A magnetic ring must turn with a robot joint's output tube and face a sensor chip on a fixed circuit board. This part carries the ring. Heights are from the top of a ball bearing's inner ring on the same tube.

- Tube Ø15, ending at 11.35 mm. An M15 × 0.5 nut takes its last 2 mm, and a wave washer below the nut needs 0.75 mm and presses with 70 N.
- A shim ring, 0.6 mm nominal and Ø17 outside, lies on the bearing and sets the height.
- The board spans 3.3 to 4.9 mm and has an Ø18 hole.
- Magnetic ring: 19.5 × 34 × 1 mm, poles facing the board, lower face at 6.3 mm, leaving 0.4 mm of air over the chip.
- The ring's field should be closed behind it.
- Dry, inside a sealed cap.

The field needs iron behind the ring, so the hub is steel: free-cutting 11SMnPb30, turned in one piece and blackened against rust.

A sleeve of Ø16.6 with a 0.8 mm wall stands on the shim and passes through the board with 0.7 mm to spare all round. Above the board a shoulder of Ø19.45, 0.6 mm high, centres the ring, with 0.025 mm a side for adhesive. A plate of Ø34 and 1.3 mm backs the ring over its full width.

The plate's top comes to 8.6 mm, which leaves just the room that washer and nut need. Their pressure holds the hub on its shim, so it has no screw or key, and a different shim corrects the air gap.

The part in CadQuery (millimetres):

```python
"""Joint encoder hub large. The steel back of the joint's encoder ring. Its sleeve reaches through the board to the shim on the tail bearing. A wave washer
under the nut keeps them clamped, warm or cold, with some fifty times the bearing's drag.
z = 0 lies 10.7 below the top of the bearing's inner ring, from which the brief counts."""

import cadquery as cq

BOND = 0.025
TAIL_END = 10.7
STANDOFF = 14
BOARD = 1.6
CHIP_GAP, ENCODER_RING, RING_PILOT = 1.4, 1, 0.6  # 0.4 of air over the encoder chip
GAP_SHIM = 0.6  # picked from 0.1 to 1.1 in steps of 0.05: it sets the joint encoder's air gap within 0.05
HUB_WALL = 0.8
HUB_PLATE = 1.3
JOINT_RING_AT = STANDOFF + BOARD + CHIP_GAP

# Radii
tube_end = 7.5
encoder = (9.75, 17, 13.5)  # the ring's bore and rim, and the line between its two tracks
sleeve = tube_end + HUB_WALL

foot, back, pilot = TAIL_END + GAP_SHIM, JOINT_RING_AT + ENCODER_RING, encoder[0] - BOND
joint_hub_outline = [
    (tube_end, foot), (sleeve, foot), (sleeve, back - RING_PILOT), (pilot, back - RING_PILOT), (pilot, back), (encoder[1], back),
    (encoder[1], back + HUB_PLATE), (tube_end, back + HUB_PLATE),
]

hub = cq.Workplane("XZ").polyline(joint_hub_outline).close().revolve(360, (0, 0, 0), (0, 1, 0))

result = hub
```
